- Job: steady the free end of a 6 mm drive screw in a linear stage, and stop the carriage at the far end.
- Datum: the screw's axis on the face toward the carriage.
- Bearing: 4 x 8 x 3. The screw's 4 mm journal reaches 3.8 past the face and must be free to slide as the screw grows.
- The screw's true line may lie up to 0.1 mm off nominal, and the bearing must not bend it.
- Base: seat 22 below the axis, 28 wide and 6 long. Two M3 screws come up 3 behind the face, 10 either side, and reach 6.3 in.
- Guide rail: 12 wide and 8 high on the same seat, running 5 mm past the face. It sets the sideways position.
- At the stop, two screw heads of the carriage strike the face 4.5 below the axis, 7.8 either side, with 82.5 N.
- Yearly need: 2,000.

A close bearing bore would force the screw onto its own line, which may be 0.1 mm wrong. I bore the seat to 8.3 for the 8 mm ring, so the bearing can settle where the screw holds it, bedded in gap-filling compound. The seat is 3.3 deep, and a 6.8 hole behind it leaves a narrow land for the outer ring and room for the journal.

The body is a 6 mm plate of 6061-T6, milled and anodised, with foot, notch and seat cut in one holding. The notch over the rail is 12.06 x 8.1, with 2 mm relief holes so that its corners don't touch the rail.

Around the seat the plate rises as a boss of 7.5 radius, which leaves 3.35 mm of wall. Beside it the shoulders drop to 4 below the axis, blended at R3. The carriage's two lower screw heads still land on solid metal there. The stop force tips the foot with 82.5 x 17.5 = 1.4 N m, about 260 N on each M3.

The part in build123d (millimetres):

```python
"""End support. Origin: the screw's axis on the face toward the carriage."""

import math
from build123d import *

PITCH = {1.6: 0.35, 2: 0.4, 2.5: 0.45, 3: 0.5}  # ISO metric coarse
DRILL_POINT = 140
MOUTH = 0.15  # chamfer on tapped holes and counterbores
LEAD_IN = 0.3  # chamfer on seats, pilots and shaft ends
EDGE = 0.2  # broken outer edges
WIDTH = 28
SUPPORT_T = 6
ROWS = 20  # between the two rows of holes in base and carriage
RAIL_W = 12
RAIL_H = 8
BLOCK_TOP = 13
RAIL_PLAY = 0.03  # a side, in the notch that keys the support to the rail
RELIEF_D = 2  # corner holes of that notch
NOTCH_W, NOTCH_H = RAIL_W + 2 * RAIL_PLAY, RAIL_H + 0.1
CARRIAGE_SEAT = 9
AXIS_H = BLOCK_TOP + CARRIAGE_SEAT  # the screw above the rail's seat
JOURNAL_D = 4  # the bearing's bore, in which the screw's journal slides
END_BEARING = (JOURNAL_D, 5.2, 8, 3)
SEAT_PLAY = 0.3  # the end bearing is bedded in gap-filling compound, which sets where the screw holds it
SUPPORT_FEET = [(side * ROWS / 2, SUPPORT_T / 2) for side in (-1, 1)]
FOOT_THREAD = 7.3
BOSS_R, SHOULDER_DROP, BLEND_R = 7.5, 4, 3
END_SEAT_D, END_SEAT_L, END_HOLE = END_BEARING[2] + SEAT_PLAY, END_BEARING[3] + LEAD_IN, 6.8


def turned(*profile):
    """A solid of revolution about z through (r, z) corners."""
    with BuildPart() as solid:
        with BuildSketch(Plane.XZ):
            with BuildLine():
                Polyline(*profile, close=True)
            make_face()
        revolve(axis=Axis.Z)
    return solid.part


def drill_depth(d, thread):
    """Full-diameter depth of the core hole under a blind thread."""
    return thread + 1.5 * PITCH[d] + 0.05


def point_length(d):
    return d / 2 / math.tan(math.radians(DRILL_POINT / 2))


def tapped_hole(d, thread):
    """A blind thread down from z = 0, with its chamfer, core hole and drill point."""
    core, depth = d - PITCH[d], drill_depth(d, thread)
    return turned((0, 0), (d / 2 + MOUTH, 0), (d / 2, -MOUTH), (d / 2, -thread), (core / 2, -thread), (core / 2, -depth), (0, -depth - point_length(core)))


def plain_hole(d, depth, mouth=MOUTH):
    return turned((0, 0), (d / 2 + mouth, 0), (d / 2, -mouth), (d / 2, -depth), (0, -depth))


def facing(origin, normal):
    """A place on a face, with z along its outward normal."""
    return Plane(origin=origin, z_dir=normal).location


def rail_notch():
    """The notch over the rail with its two relief holes, in x and z about the screw's axis."""
    with BuildSketch() as notch:
        with Locations((0, -AXIS_H)):
            Rectangle(NOTCH_W, 2 * NOTCH_H)
        with Locations((0, NOTCH_H - AXIS_H)), GridLocations(NOTCH_W, 1, 2, 1):
            Circle(RELIEF_D / 2)
    return notch.sketch


with BuildPart() as support:
    with BuildSketch(Plane.XZ) as profile:
        with Locations((0, -AXIS_H)):
            Rectangle(WIDTH, AXIS_H - SHOULDER_DROP, align=(Align.CENTER, Align.MIN))
        Rectangle(2 * BOSS_R, SHOULDER_DROP, align=(Align.CENTER, Align.MAX))
        Circle(BOSS_R)
        fillet([v for v in profile.vertices() if abs(v.Y + SHOULDER_DROP) < 0.01], BLEND_R)
    extrude(amount=-SUPPORT_T)
    chamfer(support.edges().filter_by(Axis.Y, reverse=True), EDGE)
    with BuildSketch(Plane.XZ):
        add(rail_notch())
        Circle(END_HOLE / 2)
    extrude(amount=-SUPPORT_T, mode=Mode.SUBTRACT)
    with Locations(facing((0, 0, 0), (0, -1, 0))):
        add(plain_hole(END_SEAT_D, END_SEAT_L, LEAD_IN), mode=Mode.SUBTRACT)
    with Locations(*[facing((x, y, -AXIS_H), (0, 0, -1)) for x, y in SUPPORT_FEET]):
        add(tapped_hole(3, FOOT_THREAD), mode=Mode.SUBTRACT)

result = support.part
```
